A sleeved cable harness climbs the outside of a robot's lower arm and bends freely below its first fixing. Design the bracket that carries this fixing.

Datum: midway between the two mounting screws, x across the arm, z up along it, distances outward from the mounting plane.

- Mounting: two M6 screws at x ±44, on spacer faces of Ø14.
- Harness: Ø55, parallel to z at x −18, its centreline 44.7 mm out.
- An existing strap clamp, 30 mm wide, holds it at z −106 with two M5 screws 94 mm apart. There is no access behind the bracket for nuts.
- Back the harness down to at least z −175, so that it does not rub on the casting.
- Load at the clamp: 100 N in any direction.
- Dust and splashes. 600 needed yearly.

The harness needs a flat seat 17 mm out from the mounting plane, and plain 5 mm sheet gives only 5. I add a joggle of 12 mm, made with two 25° bends just below the screws. One laser-cut and bent piece of S235 then replaces a plate with a packer.

Five millimetres also gives the M5 clamp screws a full diameter of thread, so the holes are tapped in the sheet and nothing is needed behind it.

Below the clamp the plate runs on to z −185. As the arm moves, the harness lies against coated steel there and not against the casting. The plate is 174 mm wide. The harness bends over its lower edge with every move, and a square edge there would wear through the coating and then the sleeve. I therefore round that edge to R2 on the harness's side, across the whole width, before the plate is coated. The flat still reaches z −183, past the −175 needed.

The load is modest. It acts on the harness, 106 mm below the screws and 44.7 mm out, so its lever is 115 mm at worst and 100 N gives 11.5 N m. The plate is held only at the two spacers. If strips of their width, 14 mm each, carried all of it, they would see about 99 MPa, against a yield of 235 MPa. Prying over the 7 mm radius of the spacers puts some 820 N on each M6, which is little for that size. The finish is powder coat.

CAD program (build123d, mm):

```python
"""Lower bracket.

The origin is on the axis of the arm's lower joint. The brief's datum lies at (0, -245, 278); x and z run as in the brief, and outward is -y.
"""

import math
from bisect import bisect
from itertools import accumulate
from typing import NamedTuple
from build123d import *

FLOOR = Location()
DRAFT = 1.5
SHEET, BEND_R = 5, 5
PITCH = {3: 0.5, 4: 0.7, 5: 0.8, 6: 1, 8: 1.25, 10: 1.5, 12: 1.75, 16: 2, 20: 2.5}
CLEAR = {3: 3.4, 4: 4.5, 5: 5.5, 6: 6.6, 8: 9, 10: 11, 12: 13.5, 16: 17.5, 20: 22}
BRACKET_SCREWS, SPACER = 44, (6.6, 14, 10)
LOWER_BRACKET = (278, -235)
BRACKET_X, JOGGLE, JOGGLE_ANGLE = (-98, 76), 12, 25
LOWER_CLAMP = (-18, 172)
SLEEVE_D, CLAMP_W, CLAMP_T, CLAMP_EAR, CLAMP_SCREW = 55, 30, 2, 24, 5
TAPE_D = 59
WAY = {"+X": (1, 0, 0), "-X": (-1, 0, 0), "+Y": (0, 1, 0), "-Y": (0, -1, 0), "+Z": (0, 0, 1), "-Z": (0, 0, -1)}


def facing(side, at=(0, 0, 0), x=None):
    """A plane through at that looks toward side."""
    return Plane(origin=at, x_dir=WAY[x or ("+Y" if side[1] == "X" else "+X")], z_dir=WAY[side])


def on(side, level, points):
    """Points (y, z), (x, z) or (x, y) on the face that lies at level across side."""
    return [{"X": (level, u, v), "Y": (u, level, v), "Z": (u, v, level)}[side[1]] for u, v in points]


def oblong(u0, u1, v0, v1, r=0):
    return [(u0, v0, r), (u1, v0, r), (u1, v1, r), (u0, v1, r)]


def outline(points):
    """A face in XY through corners (x, y) or (x, y, radius)."""
    clockwise = sum(a[0] * b[1] - a[1] * b[0] for a, b in zip(points, [*points[1:], points[0]])) < 0
    points = points[::-1] if clockwise else points
    corners, runs = [Vector(p[0], p[1]) for p in points], []
    for k, (p, here) in enumerate(zip(points, corners)):
        a, b = (corners[k - 1] - here).normalized(), (corners[(k + 1) % len(corners)] - here).normalized()
        r, half = p[2] if len(p) > 2 else 0, math.radians(a.get_angle(b)) / 2
        runs.append([here + a * (r / math.tan(half)), here + (a + b).normalized() * (r / math.sin(half) - r), here + b * (r / math.tan(half))] if r else [here])
    edges = []
    for run, following in zip(runs, runs[1:] + runs[:1]):
        edges += [Edge.make_three_point_arc(*run)] if len(run) > 1 else []
        edges += [Edge.make_line(run[-1], following[0])] if (run[-1] - following[0]).length > 1e-6 else []
    return Face(Wire(edges))


def disc(d, centre=(0, 0)):
    return Face(Wire.make_circle(d / 2, Plane(origin=centre)))


def turned(section, side="+Z", at=(0, 0, 0)):
    """A section of (radius, height) or (radius, height, fillet), revolved about side through at."""
    return facing(side, at).location * Solid.revolve(Plane.XZ * outline(section), 360, Axis.Z)


class Holes(NamedTuple):
    """Holes from side, their mouths at level. kind: "drill", "ream" or "tap"; sink: counterbore (d, depth); above: metal over the mouth."""
    name: str
    side: str
    level: float
    points: list
    d: float
    depth: float
    kind: str = "drill"
    through: bool = False
    sink: tuple = ()
    above: float = 0
    pitch: float = 0
    frame: Location = FLOOR  # slants them
    point: float = 0  # the drill's cone, where it shows

    @property
    def lead(self):
        return self.pitch or PITCH[self.d]

    @property
    def core(self):
        return round((self.d - self.lead) * 10 + 0.01) / 10

    @property
    def drilled(self):
        return self.depth + (0 if self.through or self.kind == "drill" else 1 if self.kind == "ream" else 1.5 * self.lead + 0.5)

    def solids(self):
        top, section = self.above + 0.2, [(0, -self.drilled - self.point)]
        if self.drilled > self.depth:
            r = self.core / 2 if self.kind == "tap" else self.d / 2 - 0.1
            section += [(r, -self.drilled), (r, -self.depth)]
        section += [(self.d / 2, -self.depth)]
        section += [(self.d / 2, -self.sink[1]), (self.sink[0] / 2, -self.sink[1]), (self.sink[0] / 2, top)] if self.sink else [(self.d / 2, top)]
        return [self.frame * turned([*dict.fromkeys(section), (0, top)], self.side, p) for p in on(self.side, self.level, self.points)]

    def threads(self):
        mouths = [Vector(p) for p in on(self.side, self.level, self.points)]
        return [{"male": False, "d": self.d, "pitch": self.lead, "from": list(p), "to": list(p - Vector(WAY[self.side]) * self.depth)} for p in mouths]


def machine(cuts):
    """Takes the features off the part that is being built."""
    for cut in cuts:
        add(cut.solids(), mode=Mode.SUBTRACT, clean=False)


def section(x, y0, y1, z0, z1, n, mid):
    """The outline across X at x. n: 2 an ellipse, 6 nearly square. Both halves lean in from mid by the draft."""
    y, half, edges = (y0 + y1) / 2, (y1 - y0) / 2, []
    for high in (z1 - mid, z0 - mid):
        lean = math.tan(math.radians(DRAFT)) * abs(high)
        turns = [k * math.pi / 400 for k in range(401)]
        rise = [abs(math.sin(t)) ** (2 / n) if 0 < k < 400 else 0 for k, t in enumerate(turns)]
        fine = [Vector(x, y + (half - lean * r) * math.copysign(abs(math.cos(t)) ** (2 / n), math.cos(t)), mid + high * r) for t, r in zip(turns, rise)]
        run = [0, *accumulate((b - a).length for a, b in zip(fine, fine[1:]))]
        spots = [(bisect(run, s := run[-1] * k / 16) - 1, s) for k in range(1, 16)]
        points = [fine[0], *(fine[i] + (fine[i + 1] - fine[i]) * ((s - run[i]) / (run[i + 1] - run[i])) for i, s in spots), fine[-1]]
        ways = [Vector(0, -lean, way * high).normalized() * (run[-1] / 16) for way in (1, -1)]
        edges.append(Edge.make_spline(points, ways, parameters=list(range(17)), scale=False))
    return Wire(edges)


class Sheet:
    """Sheet with parallel bends. path: corners (along, up) or (along, up, radius) of its underside in plane's x and z, the first leg lying flat.
    A place on it is (leg, along, across): along is the path's own coordinate on a level or upright leg, and the distance from its start on a slanted one."""

    def __init__(self, plane, path, span=(0, 0), t=SHEET):
        self.plane, self.path, self.span, self.t = plane, path, span, t
        self.headings = [math.degrees(math.atan2(b[1] - a[1], b[0] - a[0])) for a, b in zip(path, path[1:])]
        self.starts, self.bends = [path[0][0]], []
        for k, (before, after) in enumerate(zip(self.headings, self.headings[1:]), 1):
            angle, r = (after - before + 180) % 360 - 180, path[k][2] if len(path[k]) > 2 else min(t, BEND_R)
            factor = 0.38 if r <= t else 0.43 if r <= 3 * t else 0.5
            setback, allowance = (r + t * (angle > 0)) * math.tan(math.radians(abs(angle)) / 2), math.radians(abs(angle)) * (r + factor * t)
            begin = self.starts[-1] + math.dist(path[k - 1][:2], path[k][:2]) - setback
            self.bends.append((begin, allowance, angle, r, factor))
            self.starts.append(begin + allowance - setback)

    def spot(self, leg, along, across, *more):
        heading, start = round(self.headings[leg], 6), self.path[leg]
        run = {0: along - start[0], 180: start[0] - along, 90: along - start[1], -90: start[1] - along}.get(heading, along)
        return (self.starts[leg] + run, across, *more)

    def cut(self, edge, holes=(), windows=(), taps=()):
        """Sets the blank: its edge, round holes (leg, along, across, d), windows (lists of corners) and tapped holes on level legs."""
        self.edge, self.holes, self.taps = ([self.spot(*p) for p in places] for places in (edge, holes, taps))
        self.windows = [[self.spot(*p) for p in window] for window in windows]
        return self

    def tapped(self):
        """Its tapped holes, as they lie after bending."""
        side, groups = next(s for s, v in WAY.items() if self.plane.z_dir == Vector(v)), []
        for x, y, d in self.taps:
            mouth = list((self.places()[sum(x > bend[0] for bend in self.bends)] * Pos(x, y, self.t)).position)
            groups.append(Holes("threads", side, mouth.pop("XYZ".index(side[1])), [mouth], d, self.t, "tap", True))
        return groups

    def blank(self, taps=True):
        openings = [disc(d, (x, y)) for x, y, d in self.holes + self.taps * taps] + [outline(w) for w in self.windows]
        return outline(self.edge).cut(*openings) if openings else outline(self.edge)

    def places(self):
        """Where each leg of the blank comes to lie."""
        places = [self.plane.location]
        for begin, allowance, angle, r, _ in self.bends:
            z = self.t + r if angle > 0 else -r
            places.append(places[-1] * Pos(begin, 0, z) * Rot(0, -angle, 0) * Pos(-begin - allowance, 0, -z))
        return places

    def solids(self):
        zones = [outline(oblong(begin, begin + allowance, self.span[0] - 0.5, self.span[1] + 0.5)) for begin, allowance, *_ in self.bends]
        legs, places, solids = (self.blank().cut(*zones) if zones else self.blank()).faces(), self.places(), []
        seeds = [self.bends[0][0] - 0.3, *(begin + allowance + 0.3 for begin, allowance, *_ in self.bends)] if zones else [0]
        for seed, place in zip(seeds, places):
            solids.append(place * Solid.extrude(min(legs, key=lambda leg: leg.distance_to((seed, sum(self.span) / 2, 0))), (0, 0, self.t)))
        for (begin, _, angle, r, _), place in zip(self.bends, places):
            cross = Plane.YZ.offset(begin) * outline(oblong(*self.span, 0, self.t))
            solids.append(place * Solid.revolve(cross, abs(angle), Axis((begin, 0, self.t + r if angle > 0 else -r), (0, -angle, 0))))
        return solids


def hat(plane, inside, high, ear, width, t, corner, screw):
    """A strap over something inside wide and high, with a screw through each ear."""
    side, end = inside / 2, inside / 2 + t + ear
    sheet = Sheet(plane, [(-end, 0), (-side, 0), (-side, high, corner), (side, high, corner), (side, 0), (end, 0)], (-width / 2, width / 2), t)
    corners = [(0, -end, -width / 2, 3), (4, end, -width / 2, 3), (4, end, width / 2, 3), (0, -end, width / 2, 3)]
    sheet.screws = end - screw - 2
    return sheet.cut(corners, [(0, -sheet.screws, 0, CLEAR[screw]), (4, sheet.screws, 0, CLEAR[screw])])


CLAMP = hat(Plane.XY, TAPE_D - 3, TAPE_D - 3.5, CLAMP_EAR, CLAMP_W, CLAMP_T, SLEEVE_D / 2 - 1, CLAMP_SCREW)


def clamp_points(at):
    return [(at[0] + way * CLAMP.screws, at[1]) for way in (-1, 1)]


BRACKET_JOG = round(JOGGLE / math.tan(math.radians(JOGGLE_ANGLE)))
LOWER_Y = LOWER_BRACKET[1] - SPACER[2]
LOWER_ARM_BRACKET = Sheet(facing("-Y", (0, LOWER_Y, 0), "-Z"), [(-296, 0), (-258, 0), (BRACKET_JOG - 258, JOGGLE), (-93, JOGGLE)], BRACKET_X).cut(
    [(0, -296, BRACKET_X[0], 8), (2, -93, BRACKET_X[0], 4), (2, -93, BRACKET_X[1], 4), (0, -296, BRACKET_X[1], 8)],
    [(0, -LOWER_BRACKET[0], way * BRACKET_SCREWS, CLEAR[6]) for way in (-1, 1)], taps=[(2, -z, x, CLAMP_SCREW) for x, z in clamp_points(LOWER_CLAMP)])


EDGE_R = 2  # on the lower edge, where the harness bends over it; rounded before coating


def edge_rounding():
    """What comes off the lower edge on the harness's side, across the whole width. It clears the plate's faces by 0.01."""
    y, z = LOWER_Y - JOGGLE - SHEET - 0.01, 93 - 0.01
    corner = [(y - 1, z - 1), (y + 3, z - 1), (y + 3, z), (y, z, EDGE_R), (y, z + 3), (y - 1, z + 3)]
    return facing("+X", (BRACKET_X[0] - 1, 0, 0)).location * Solid.extrude(outline(corner), (0, 0, BRACKET_X[1] - BRACKET_X[0] + 2))


def along(place, *heights):
    return [place * Pos(0, 0, z) for z in heights]


sheet = LOWER_ARM_BRACKET
cuts = ()

with BuildPart() as piece:
    add(sheet.solids())
    machine(cuts)
    add(edge_rounding(), mode=Mode.SUBTRACT, clean=False)

result = piece.part
```
